People beside a robot read its state from a glowing band round the wrist, just behind the tool. Design the piece that brings the light there.

Heights start at the wrist body's front face. The tool flange sits 4 mm in front of it, on four 6 mm steel sleeves at 45° and every 90°, and two 3 mm pins at 90° and 270°, all at radius 37. These carry the tool's load. Foam gaskets, 33 to 42.3 mm in radius, fill 0.65 mm on each side of the gap. The wrist body is 85 mm outside with a 66 mm bore. The flange's hub, 58 mm across, reaches back through the gap to height −2.

Eighteen small lamps face forward on a board at height −8, at radius 30.35; leave them 1.2 mm. The band must be flush with the body and wiped clean. Make 1,000 a year.

The lamps shine forward, but the light has to leave sideways, 12 mm further out. One clear piece can do both: a skirt that catches the light and a flat rim that carries it out. I mould it in polycarbonate, which is tough enough for knocks at the wrist.

The skirt ends 1.3 mm in front of the board and is 2.5 mm thick there, centred over the lamps. Where it meets the rim, a 45° facet turns the light outward. Polycarbonate reflects fully beyond about 39°, so the facet needs polish but no mirror coat. The lamps spread their light, though, and what leans inward by more than 6° in the plastic leaves through the facet: about a third. Some of what leans outward misses the facet and leaves through the rim's front: about a seventh of the whole. Brighter lamps must make up both, nearly half the light. The rim is 2.7 mm thick, like the skirt's root, and ends flush at 85 mm; its edge is frosted to spread the glow.

The holes clear sleeves and pins by 0.2 mm, so the ring feels only the foam. A 1.2 mm round eases the corner behind the rim and ends where the gasket begins. The mould parts on the front face.

CAD program (CadQuery, mm):

```python
"""Light ring. +Z points to the tool; the wrist body's front face, height 0 in the brief, lies at z = 100."""

import math
import cadquery as cq

DOWEL_D = 3


def sin(degrees):
    return math.sin(math.radians(degrees))


def cos(degrees):
    return math.cos(math.radians(degrees))


END_R = 42.5
END_FRONT = 100
LIGHT_W = 4
DIAGONALS = (45, 135, 225, 315)
GUIDE_BORE = 29
GUIDE_BACK = 93.3
RIM_CIRCLE = 37
RIM_PINS = (90, 270)
SLEEVE_R = 3
SKIRT_ROOT = 1.2  # the round between the light ring's skirt and rim, inside the gasket
GASKET_GAP = 0.65


def ring_of(r, angles):
    return [(r * cos(a), r * sin(a)) for a in angles]


LIGHT_BACK, LIGHT_FRONT = END_FRONT + GASKET_GAP, END_FRONT + LIGHT_W - GASKET_GAP
GUIDE_T = LIGHT_FRONT - LIGHT_BACK
LIGHT_FACET = [(GUIDE_BORE + 0.1 + GUIDE_T, LIGHT_FRONT), (GUIDE_BORE + 0.1, LIGHT_BACK)]
LIGHT_OUTLINE = [(GUIDE_BORE + 0.2, GUIDE_BACK), (GUIDE_BORE + GUIDE_T, GUIDE_BACK), (GUIDE_BORE + 0.1 + GUIDE_T, LIGHT_BACK), (END_R - 0.1, LIGHT_BACK), (END_R, LIGHT_FRONT), *LIGHT_FACET]

ring = cq.Workplane("XZ").polyline(LIGHT_OUTLINE).close().revolve(360, (0, 0, 0), (0, 1, 0))
ring = (
    ring.edges("%CIRCLE")
    .filter(lambda e: abs(e.Center().z - LIGHT_BACK) < 0.01 and abs(e.radius() - (GUIDE_BORE + 0.1 + GUIDE_T)) < 0.01)
    .fillet(SKIRT_ROOT)
)

# The holes widen by 1 degree towards the back
for r, angles in ((SLEEVE_R, DIAGONALS), (DOWEL_D / 2, RIM_PINS)):
    hole = cq.Solid.makeCone(r + 0.2 + GUIDE_T * math.tan(math.radians(1)), r + 0.2, GUIDE_T)
    holes = (
        cq.Workplane("XY", origin=(0, 0, LIGHT_BACK))
        .pushPoints(ring_of(RIM_CIRCLE, angles))
        .eachpoint(lambda loc: hole.moved(loc), True)
    )
    ring = ring.cut(holes)

result = ring
```
